- The job: tie the back of an instrument's hood, or its removable rear cover, to the frame. Six per instrument, 180 a year, all with the sizes below.
- Datum: the frame's boss face, midway between its two M4 threads, which lie 16 mm apart, side by side.
- The hood's inner face leans 2.75° forward toward its top. An M4 screw comes through it from outside, square to it, 91.6 mm behind the datum and 28.4 mm below. Nobody can reach behind the rear cover once it is on.
- One of the six also carries a door switch, 27.8 × 15.9 × 10.3 mm, lying on its side. Its seat is 12 mm below the datum and its centre 70.6 mm behind. Its two M3 screws sit diagonally, ±11.1 mm across and ±5.15 mm along. Its wires need a tie.
- The boss screws are driven from behind.
- Load: the cover's weight and the screws' pull. Dry indoor air.

The stay bridges about 92 mm between a boss and a leaning cover under a light load, so a bent strip is enough. It is cut from 2 mm 5052-H32 and bent twice at 2 mm inner radius; 180 a year pays for no press tool.

The foot turns up and the lip turns down. A screwdriver from behind then passes over the lip to the two foot screws. The lip stands at 92.75° to the shelf instead of 90°, so it lies flat against the cover.

The lip has a Ø5.4 hole for a pressed-in M4 nut, because no spanner gets behind the closed cover.

The strip is 34 mm wide, which leaves 3.1 mm on either side of the 27.8 mm switch. The switch's holes and two 6 × 3 mm slots for a cable tie are made in every stay, although only one uses them: six equal pieces are simpler to make and can't be mixed up.

CAD program (OpenSCAD, mm):

```openscad
// Hood stay. The origin lies on the boss face, 13 mm below the brief's datum,
// in the middle of the shelf's thickness; y runs to the rear and z up.

$fn = 96;
eps = 0.01;

CLEARANCE_3 = 3.4;
CLEARANCE_4 = 4.5;
CLINCH_4_SHANK = 5.4;
FOOT_H = 3;
POST_DROP = 5;
BASE_H = 60;
BASE_REAR = 216;
SKIRT_Z = FOOT_H + POST_DROP;
DECK = SKIRT_Z + BASE_H;
SIDES = [-1, 1];  // left, right, seen from the front
HOOD_T = 3;
HOOD_LEAN = 2.75;  // degrees, sides and back
LEAN = tan(HOOD_LEAN);
SHEET = 2;
BEND = 2;
STAY_W = 34;
STAY_Y = 110;
STAY_Z = 320;
STAY_FOOT = 21;
STAY_LIP = 24;
STAY_PITCH = 16;
STAY_SCREW_UP = 13;
STAY_NUT_UP = 237;
STAY_TIE = [-5, 26];
INTERLOCK_T = 10.3;
INTERLOCK_SCREWS = [[-11.1, 5.15], [11.1, -5.15]];
BUTTON_REACH = 20;
BAR_SLOT = [6, 3];
INTERLOCK_SEAT = [
    0,
    BASE_REAR - HOOD_T - (STAY_Z + SHEET + INTERLOCK_T / 2 - DECK) * LEAN - BUTTON_REACH,
    STAY_Z + SHEET / 2
];

// The point (y, z) in the middle of a sheet that lies against the hood's back.
function inside_hood(z) =
    [BASE_REAR - (z - DECK) * LEAN - (HOOD_T + SHEET / 2) * norm([1, LEAN]), z];

STAY_LINE = [
    [STAY_Y + SHEET / 2, STAY_Z + STAY_FOOT],
    [STAY_Y + SHEET / 2, STAY_Z],
    inside_hood(STAY_Z),
    inside_hood(STAY_Z - STAY_LIP)
];

function heading(a, b) = atan2(b[1] - a[1], b[0] - a[0]);
function along(a) = [cos(a), sin(a)];
function left(a) = [-sin(a), cos(a)];

// Points of one bend, shifted to the left of the middle line.
function bend(a, p, b, r, shift) =
    let (
        start = heading(a, p),
        turn = heading(p, b) - start,
        side = sign(turn),
        centre = p - r * tan(abs(turn) / 2) * along(start) + side * r * left(start),
        steps = ceil($fn * abs(turn) / 360)
    )
    [for (i = [0 : steps]) centre + (shift - side * r) * left(start + turn * i / steps)];

// One face of a bent sheet, from end to end.
function face(points, r, shift) =
    let (n = len(points) - 1)
    concat(
        [points[0] + shift * left(heading(points[0], points[1]))],
        [for (i = [1 : n - 1])
            each bend(points[i - 1], points[i], points[i + 1], r, shift)],
        [points[n] + shift * left(heading(points[n - 1], points[n]))]
    );

function reversed(list) = [for (i = [len(list) - 1 : -1 : 0]) list[i]];

// Section of a bent sheet whose middle runs through the points.
module folded(thickness, radius, points) {
    r = radius + thickness / 2;
    polygon(concat(
        face(points, r, thickness / 2),
        reversed(face(points, r, -thickness / 2))
    ));
}

module bore(d, depth) {
    translate([0, 0, -depth - eps])
        cylinder(d = d, h = depth + 2 * eps);
}

// Seen from behind: x to the right, y up from the deck.
module hood_back() {
    translate([0, BASE_REAR, DECK])
        rotate([HOOD_LEAN - 90, 0, 0])
            rotate([0, 0, 180])
                children();
}

// Two slots for a cable tie round wires that run along y.
module tie_bridge(at) {
    translate(at)
        for (side = SIDES)
            translate([side * BAR_SLOT[1], 0])
                hull()
                    for (end = [-1, 1])
                        translate([0, end * (BAR_SLOT[0] - BAR_SLOT[1]) / 2])
                            circle(d = BAR_SLOT[1]);
}

module own() {
    translate([0, -STAY_Y, -STAY_Z])
        children();
}

module stay() {
    difference() {
        own()
            rotate([90, 0, 90])
                linear_extrude(STAY_W, center = true)
                    folded(SHEET, BEND, STAY_LINE);

        for (side = SIDES)
            translate([side * STAY_PITCH / 2, SHEET, STAY_SCREW_UP])
                rotate([-90, 0, 0])
                    bore(CLEARANCE_4, SHEET);

        own()
            hood_back()
                translate([0, STAY_NUT_UP, 0])
                    bore(CLINCH_4_SHANK, 2 * HOOD_T);

        own()
            translate(INTERLOCK_SEAT)
                for (p = INTERLOCK_SCREWS)
                    translate(p)
                        bore(CLEARANCE_3, SHEET);

        linear_extrude(2 * SHEET, center = true)
            tie_bridge(STAY_TIE);
    }
}

stay();
```
